Two conductors, 600 a year in all, feed the filament of a gas analyzer probe with up to 3 A from a supply of only about 2 V. Each starts in a coupling with a 2.1 mm bore, 24 mm off the probe's axis; measured up from the coupling's mouth, a set screw grips it at -3.5 mm and the feedthrough pin's tip lies at -7.5 mm. From 114 mm up it runs 10.5 mm off the axis, at the same angle, through an earthed plate with a 4.2 mm hole and ceramic rings with 2.8 mm holes, threaded in from below, to a 2.1 mm socket that opens at 284.2 mm, is 6 mm deep and has a clamp screw; all this is in high vacuum and is baked at 200 °C.

With 2 V to spend, resistance decides the material. Each lead is 0.298 m of 2 mm wire, 3.14 mm². In copper the pair has 2 × 0.0172 × 0.298 / 3.14 = 0.003 ohm and loses 0.01 V at 3 A. In stainless steel it would have about 0.13 ohm and lose 0.4 V, a fifth of the supply.

The wire is cut and bent, with no fittings: an eye or a collar wouldn't pass the 2.8 mm holes. One step brings it in by 13.5 mm, at 30 degrees to the axis with 8 mm bend radii. It is straight again 3 mm below the earthed plate, so the whole upper run can be threaded through.

The lower end reaches 5.5 mm into the coupling, past the set screw. The upper end goes 5 mm into its socket and leaves 1 mm for errors in length. That gap takes up no growth, as both ends are clamped: copper grows almost as much as the probe's stainless steel frame, and the step bends a little for the rest. Both ends are chamfered 0.4 mm to find their holes.

The model, in build123d:

```python
"""Filament lead. z = 0 is its lower end, 5.5 mm below the coupling's mouth; x points outward, and the probe's axis is at x = -24."""

from math import radians, tan
from types import SimpleNamespace as Sizes
from build123d import *

CF63 = Sizes(d=114, t=17.5, holes=8, hole=8.4, circle=92.2, recess=82.5, knife=77.2, gasket=63.7, edge=1, groove=0.9, slot_angle=22.5)
KNIFE_FLOOR = 1.2
CAN_H = 57
ROD_L = 150
ROD_GAP = 1
EXIT_T = 6
EXIT_RECESS = 1
ENTRANCE = Sizes(d=32, t=9.5, head=3.5, taper=25, spigot=29.95, groove=28.4, groove_w=3.15, pocket=19.5, roof=5, aperture=3, well=8)
POST_L = 137
FILTER_L = ROD_L + 2 * ROD_GAP
PIN_D = 2
PIN_R = 24
PIN_POINT = 0.4
LEAD_R = 10.5
LEAD_FOOT = 17.5
JOGGLE_Z, JOGGLE_ANGLE, JOGGLE_R = 91, 30, 8
PLATE_T = 0.61
BUSH_H = 1.5
CARRIER = Sizes(d=29.7, t=4, bore=11.5, seat=29.1, step=1.6, bush=5.4, terminal=6.2, well=4.4)
FILAMENT_POST = Sizes(d=4.5, h=15, base=6.35, shoulder=5, mouth=5.2, socket=6, screw=3.2, tap=6.3)
Z_SEAL = CAN_H + CF63.t
Z_FLOOR = Z_SEAL - KNIFE_FLOOR
Z_LEADS = Z_FLOOR + LEAD_FOOT
Z_EXIT = Z_FLOOR + POST_L
Z_FILTER = Z_EXIT + EXIT_T - EXIT_RECESS
Z_SOURCE = Z_FILTER + FILTER_L + ENTRANCE.roof
Z_FOCUS = Z_SOURCE + BUSH_H
Z_ANODE = Z_FOCUS + PLATE_T + BUSH_H
Z_GRID = Z_ANODE + PLATE_T
Z_POSTS = Z_GRID + CARRIER.t
Z_FILAMENT = Z_POSTS + FILAMENT_POST.shoulder
top = Z_FILAMENT

step = PIN_R - LEAD_R
rise = step / tan(radians(JOGGLE_ANGLE))
with BuildPart() as lead:
    with BuildLine(Plane.XZ):
        FilletPolyline((0, 0), (0, JOGGLE_Z), (-step, JOGGLE_Z + rise), (-step, top - Z_LEADS), radius=JOGGLE_R)
    with BuildSketch():
        Circle(PIN_D / 2)
    sweep()
    chamfer(lead.faces().filter_by(GeomType.PLANE).edges(), PIN_POINT)

result = lead.part
```
